This piece joins a robot's hub motor to its vertical suspension slide. Take the upper flat of the motor's axle as z = 0, with the axle along x: a clamp below presses the axle up against the piece with four M5 screws, 16 mm apart in x and 30 in y. Two 12 mm rods stand at y = ±38, each in a ball bushing 21 mm across and 57 long that must not be squeezed, with a coil spring of 27 mm outside diameter round it, pressing down. The chassis's top lies at z = -6, with a slot 48 mm wide under the axle and 4 mm rubber rings round the rods; travel is 8 mm up and 10 down. The wheel's inner face is at x = 19, and its tyre, centred at x = 41, may carry 450 N. Make 200 a year.

The tyre's load acts 41 mm to one side, so 450 N gives 18 N m, shared by the two bushings. That is light for a solid block; the room decides the sizes.

I mill it from 6061-T6, 32 x 108 x 28 mm. The 32 mm width seats the 27 mm springs and stays 3 mm clear of the wheel.

A flat underside would meet the rubber rings after 2 mm of droop. I therefore cut both ends back by 8 mm, which puts them 10 mm above the rings, as the travel asks. The middle pad, 44 mm long, stays full height, bears on the axle and dips into the 48 mm slot.

The 21 mm bores run through the 20 mm thick ends, with 5.5 mm of wall and a 0.5 mm chamfer at the mouth. The bushings are set in with retaining compound, since a press fit would pinch their balls. Four M5 threads on the 16 x 30 pattern take the clamp's screws.

The model, in CadQuery:

```python
"""Wheel carrier."""

import cadquery as cq

CHASSIS_Z = 65
CHASSIS_T = 5
FLOOR_Z = CHASSIS_Z + CHASSIS_T
WHEEL_D = 140
AXLE_FLATS = 12
AXLE_Z = WHEEL_D / 2
CARRIER_SIZE = (32, 108, 28)
ROD_PITCH = 76
CLAMP_SCREWS = (16, 30)
AXLE_SEAT = 44
CARRIER_Z = AXLE_Z + AXLE_FLATS / 2
DROOP = 10
BUFFER_T = 4
BUSH_D = 21
BUSH_Z = FLOOR_Z + BUFFER_T + DROOP
LEAD_IN = 0.5


width, length, height = CARRIER_SIZE

end_pockets = (
    cq.Workplane("XY")
    .rarray(1, length, 1, 2)
    .rect(2 * width, length - AXLE_SEAT)
    .extrude(BUSH_Z - CARRIER_Z)
)

result = (
    cq.Workplane("XY")
    .box(width, length, height, centered=(True, True, False))
    .edges("|Z")
    .fillet(8)
    .cut(end_pockets)
    .faces(">Z")
    .workplane(origin=(0, 0, 0))
    .rarray(1, ROD_PITCH, 1, 2)
    .hole(BUSH_D)
    .edges(cq.selectors.RadiusNthSelector(-1))
    .edges("<Z")
    .chamfer(LEAD_IN)
    .faces(">Z")
    .workplane(origin=(0, 0, 0))
    .rarray(*CLAMP_SCREWS, 2, 2)
    .hole(5)
)
```
